Two 11 kg battery packs slide out of the left side of a drone's bay, and this door keeps them in. Take the bay's floor and its centre line as datum. The hinge screws on with two M4 at 164 mm to the rear, 50 and 110 mm up, and its pin stands at 179.5 mm; a spring bolt takes two M4 on the centre line, 31 and 81 mm up. The front wall's inner face, which the door swings past, is 198 mm forward. The packs push only on a foam pad 90 mm wide and 14 mm high, centred 14 mm up, with as much as 270 N each in a hard landing. Their hand grips begin 142 mm up and should stay free. The packs need cooling air. One is needed for each of 60 aircraft a year.

A flat panel does the whole job, so it is laser-cut from 5052 sheet, with edges broken on a router and a powder coat against rain.

It is 370 mm wide, from 174 mm behind the centre line to 196 mm ahead of it. That clears the front wall by 2 mm as it swings. Starting 6 mm above the floor and 130 mm high, it ends 6 mm below the packs' grips.

The worst push is one pack's 270 N at the pad's front end, 45 mm past the bolt: 12 N m there, and still 10 N m at the first column of windows toward the hinge. That column leaves 61 mm of height, so 4 mm sheet sees about 62 MPa.

Twenty-four windows of 23 mm square let air through. They leave a solid strip 53 mm wide for the bolt, and a solid lower edge for the pad.

The part in FreeCAD (millimetres):

```python
"""Gate. x runs to the rear from the bay's centre line, y up from the ground, z in toward the packs; the bay's floor is at y = 507."""

import FreeCAD as App
import Part
from FreeCAD import Vector

SIDES = (1, -1)
CLEAR = {3: 3.4, 4: 4.5, 5: 5.5, 6: 6.6, 8: 9}  # ISO 273 clearance holes
SHEET = 2
BEAM_TOP = 505
BAY_Y = 198
BAY_Z = BEAM_TOP + SHEET
POST_SIDE_HOLES = (50, 110, 220)
WALL_GAP = 6
MESH = 23
MESH_PITCH = 33
MESH_R = 3
MESH_Z = 540
GATE_H, GATE_T, GATE_END, GATE_MESH_Y, GATE_GRID = 130, 4, 174, 38, (4, 3)
GATE_Z = BAY_Z + WALL_GAP
GATE_GAP = 2
HINGE_LEAF_Y = 164
BOLT_SCREWS = (25, 75)


def discs(points, d):
    return [Part.makeCylinder(d / 2, GATE_T, Vector(x, y, 0)) for x, y in points]


def rounded_plate(length, width, corner):
    plate = Part.makeBox(length, width, GATE_T, corner)
    upright = [e for e in plate.Edges if abs(e.CenterOfMass.z - GATE_T / 2) < 1e-6]
    return plate.makeFillet(MESH_R, upright)


def perforated(panel, cells):
    """A panel with a rounded square window in each cell."""
    window = rounded_plate(MESH, MESH, Vector(-MESH / 2, -MESH / 2, 0))
    return panel.cut([window.translated(Vector(x, y, 0)) for x, y in cells])


def grid(columns, rows):
    return [(x, y) for x in columns for y in rows]


def steps(first, count):
    return [first + MESH_PITCH * k for k in range(count)]


def both_sides(values):
    return [s * v for s in SIDES for v in values]


GATE_HOLES = [(HINGE_LEAF_Y, BAY_Z + z) for z in POST_SIDE_HOLES[:2]] + [(0, GATE_Z + z) for z in BOLT_SCREWS]
GATE_CELLS = grid(both_sides(steps(GATE_MESH_Y, GATE_GRID[0])), steps(MESH_Z, GATE_GRID[1]))

free_end = GATE_GAP - BAY_Y
panel = rounded_plate(GATE_END - free_end, GATE_H, Vector(free_end, GATE_Z, 0))
panel = panel.cut(discs(GATE_HOLES, CLEAR[4]))

result = perforated(panel, GATE_CELLS)
Part.show(result)
```
